- Fixes a small gear motor to the end of an aluminium bearing block, in line with the shaft inside.
- Datum: the shaft's axis on the block's end face. The face reaches 13 mm to one side, against a plate, and 14 mm to the other; it is 21 mm high each way.
- The block has a bore of 22.5 mm there. A turning collar ends 2.5 mm inside it. M3 threads can go in the rest of the face, but not between axis and plate at 17 mm up and down: there M4 holes from the plate's side run in as far as the axis, 7 mm under the face.
- Motor: 22 mm in diameter, centring rim 12 mm, two M2 threads on an 18 mm circle, 5 mm deep.
- Torque up to 1.5 N m, both ways.
- The motor must come off without opening the block.
- 2,400 a year.

With motor and block both given, the questions are where the screws go and how thick the sheet is. It is laser-cut from 3 mm S235, with the screw holes drilled in a jig, then zinc-plated.

The M2 screws go in from the block's side. Their heads are 2 high and lie inside the 22.5 bore, 0.5 short of the collar. With M2 × 6 screws, 3 mm of sheet leave 3 mm of thread in the motor.

Two M3 screws hold the flange to the block, 7 across, away from the plate and the M4 holes, and 16 up and down from the axis. That is 17.5 out, so their 5.5 heads pass the motor's side by 3.7 and a long key reaches them with the motor on. Both are on one side of the axis, 32 apart, so at 1.5 N m each bears 1.5 / 0.032 = 47 N.

The outline, 26.5 × 42, follows the block but stops 0.5 short of the plate.

CAD program (build123d, mm):

```python
"""Motor flange. Carries a gear motor on the end of its block; x and y are across, away from the plate, and up from the shaft's axis.

The motor's face is on z = 0, the block's end face on z = 3.
"""

import functools
import math
from build123d import *

PLATE = 3
FACE_X = 260
WEB_T = 4
WEB_X = FACE_X + WEB_T
PIVOT_X = 277
FINGER_BLOCK = (27, 48, 42)
GEARMOTOR_PILOT = 12
GEARMOTOR_SCREWS = 18
FLANGE_SCREWS = [(7, -16), (7, 16)]  # across and up from the shaft's axis
CLEAR = {2: 2.2, 3: 3.4, 4: 4.5, 5: 5.5, 6: 6.6, 10: 10.2}
DOWN = (0, 0, -1)


def facing(point, way, across=None):
    """The place at point whose Z points along way."""
    return Location(Plane(point, x_dir=across, z_dir=way))


def ring_of(count, circle, start=0, z=0):
    turns = [math.radians(start + k * 360 / count) for k in range(count)]
    return [(circle / 2 * math.cos(a), circle / 2 * math.sin(a), z) for a in turns]


def outline(*corners):
    """A sketch through corners (u, v), or (u, v, radius) where one is rounded."""
    with BuildSketch() as sketch:
        Polygon(*[corner[:2] for corner in corners], align=None)
        for u, v, *radius in corners:
            if radius:
                fillet(sketch.vertices().sort_by_distance((u, v, 0))[0], radius[0])
    return sketch.sketch


def window(u0, u1, v0, v1, radius):
    return outline((u0, v0, radius), (u1, v0, radius), (u1, v1, radius), (u0, v1, radius))


def section(*corners):
    """Half of a round piece, through corners (diameter, z), or (diameter, z, chamfer)."""
    with BuildSketch() as sketch:
        Polygon(*[(corner[0] / 2, corner[1]) for corner in corners], align=None)
        for d, z, *edge in corners:
            if edge:
                chamfer(sketch.vertices().sort_by_distance((d / 2, z, 0))[0], edge[0])
    return Plane.XZ * sketch.sketch


def pad(sketch, plane, amount, mode=Mode.ADD):
    extrude(plane * sketch, amount=amount, dir=plane.z_dir, mode=mode)


@functools.cache
def drill_shape(steps):
    with BuildPart() as tool:
        revolve(section((0, 0), *[(d, -depth) for d, depth in steps], *[(0, -steps[-1][1])] * bool(steps[-1][0])), Axis.Z)
    return tool.part


def holes(points, way, steps):
    """Holes whose mouths at points look along way; steps are (diameter, depth) down the hole."""
    tool = drill_shape(steps)
    with Locations(*[facing(point, way) for point in points]):
        add(tool, mode=Mode.SUBTRACT)


def plain(d, depth):
    return (d, 0), (d, depth)


width, _, height = FINGER_BLOCK
web = WEB_X - PIVOT_X
with BuildPart() as part:
    pad(window(web + 0.5, web + width, -height / 2, height / 2, 2), Plane.XY, PLATE)
    holes([(0, 0, 0)], DOWN, plain(GEARMOTOR_PILOT + 0.3, PLATE))
    holes(ring_of(2, GEARMOTOR_SCREWS, 90), DOWN, plain(CLEAR[2], PLATE))
    holes([(x, y, 0) for x, y in FLANGE_SCREWS], DOWN, plain(CLEAR[3], PLATE))

result = part.part
```
